Behind the dispensing head of a small robot sits a warm stepper motor with a brake, and it needs a cover that lets the heat out. Quantity: 200 a year.

Datum: the top edge of the head's plate, at its middle, on the rear face; left is as seen from the front. The motor is 56.4 square, its axis 30 down and 19 left, and with the brake it reaches 88 back. Two pillars end 128.8 back with M4 threads: one 9 down and 28 right, the other 88 down and 41 left. The head's front hood is 99 wide and ends level with the plate's rear face. The whole head slides along a bridge whose top is 106 down and runs from 18 to 126 back, so keep off it and off the two screw heads that stand 1.65 above it. The cable to the head plugs in from the rear, 77 down and 26 left, through a socket with an M16 thread; it tugs lightly as the head moves. Inside, a lead with 150 to spare joins the socket to a plug on the plate.

The cover is a box open in front and below: a roof, two sides and a back, folded from one laser-cut blank of 1.21 mm steel, welded at the corners and powder-coated. Open below, it draws cool air in, mostly through the 18 mm between plate and bridge and through the lower slots, as the bridge closes the rest to a 3 mm gap. It also passes over the bridge with 3 mm to spare, and over the bridge's screw heads with 1.35 mm.

The width of 99 mm continues the front hood. The length of 130 mm puts the back panel on the pillar ends and leaves 41 mm of air behind the brake. Two M4 screws through that panel hold everything, so with the cable unplugged the cover comes straight off to the rear. The spare length of the socket's inner lead lets it clear the pillars, and that lead is then unplugged at the plate.

Each side has eight slots, 80 x 3 mm at 9 mm pitch: the lower ones let cool air in, and heat leaves through the upper ones. Together the sixteen open about 38 cm², level with the motor and just below it.

The socket sits in a 16.2 mm hole in the back, below the motor's body. The panel there is held by a pillar on either side of the socket's height, so the cable's tug goes into the pillars.

The model, in CadQuery:

```python
"""Motor cover. Drawn roof down: x runs to the left as seen from the front, y to the rear from the head's plate, z down the walls.
The origin is on the roof's outer face, 2.5 above the brief's datum."""

import math
import cadquery as cq

SHEET = 1.21  # the cover's steel
BEND_R = 1.6  # inner radius in the painted steel
SEAM = 0.2  # a folded corner closes to this gap, and is TIG welded and ground before the coat; the bead is not drawn
RELIEF = 0.4  # a bend stops this far short of a corner
CLEARANCE = {3: 3.4, 4: 4.5, 5: 5.5, 6: 6.6, 8: 9}  # ISO 273, medium
SOCKET_HOLE = 16.2
HEAD_Z = 409  # 119 below the plate's top edge; pillars and socket are given as height above this and distance to the left
HEAD_W = 99
MOTOR_COVER_L, MOTOR_COVER_H, MOTOR_COVER_TOP = 130, 105.5, 530.5
VENT, VENT_PITCH, VENT_COUNT = (80, 3), 9, 8
VENT_AT = (77, 58)  # middle of the slots: behind the hood, below the top
PILLARS = [(110, -28), (31, 41)]
HEAD_SOCKET_AT = (42, 26)  # the cable's socket in the cover's back


def setback(angle, t=SHEET, r=BEND_R):
    """From a folded corner's outer edge back to where its bend begins."""
    return (r + t) * math.tan(math.radians(angle / 2))


square = setback(90)
x, y, wall = HEAD_W / 2 - square, MOTOR_COVER_L - square, MOTOR_COVER_H - square
inside = MOTOR_COVER_L - SHEET - SEAM
outer, inner = HEAD_W / 2, HEAD_W / 2 - SHEET
back = MOTOR_COVER_L - SHEET

roof = cq.Workplane("XY").box(2 * x, y, SHEET, centered=(True, False, False))

# roof and side walls, as far as the side bends run
channel = (
    cq.Workplane("XZ")
    .moveTo(-outer, MOTOR_COVER_H)
    .lineTo(-outer, square)
    .tangentArcPoint((-x, 0), relative=False)
    .lineTo(x, 0)
    .tangentArcPoint((outer, square), relative=False)
    .lineTo(outer, MOTOR_COVER_H)
    .lineTo(inner, MOTOR_COVER_H)
    .lineTo(inner, square)
    .tangentArcPoint((x, SHEET), relative=False)
    .lineTo(-x, SHEET)
    .tangentArcPoint((-inner, square), relative=False)
    .lineTo(-inner, MOTOR_COVER_H)
    .close()
    .extrude(-(y - RELIEF))
)

# roof and back wall, as wide as the back bend
back_fold = (
    cq.Workplane("YZ")
    .lineTo(y, 0)
    .tangentArcPoint((MOTOR_COVER_L, square), relative=False)
    .lineTo(MOTOR_COVER_L, MOTOR_COVER_H)
    .lineTo(back, MOTOR_COVER_H)
    .lineTo(back, square)
    .tangentArcPoint((y, SHEET), relative=False)
    .lineTo(0, SHEET)
    .close()
    .extrude(x - RELIEF, both=True)
)

# the walls run on past their bends to the corners
side_wall = cq.Workplane("XY").box(SHEET, inside, wall, centered=False)
back_wall = cq.Workplane("XY").box(HEAD_W, SHEET, wall, centered=(True, False, False))

cover = (
    roof.union(channel)
    .union(back_fold)
    .union(side_wall.translate((-outer, 0, square)))
    .union(side_wall.translate((inner, 0, square)))
    .union(back_wall.translate((0, back, square)))
)

vents = (
    cq.Workplane("YZ")
    .center(*VENT_AT)
    .rarray(1, VENT_PITCH, 1, VENT_COUNT)
    .slot2D(*VENT)
    .extrude(HEAD_W / 2, both=True)
)
cover = cover.cut(vents)

for holes, d in ((PILLARS, CLEARANCE[4]), ([HEAD_SOCKET_AT], SOCKET_HOLE)):
    drills = (
        cq.Workplane("XZ", origin=(0, MOTOR_COVER_L, 0))
        .pushPoints([(v, MOTOR_COVER_TOP - HEAD_Z - u) for u, v in holes])
        .circle(d / 2)
        .extrude(SHEET)
    )
    cover = cover.cut(drills)

result = cover
```
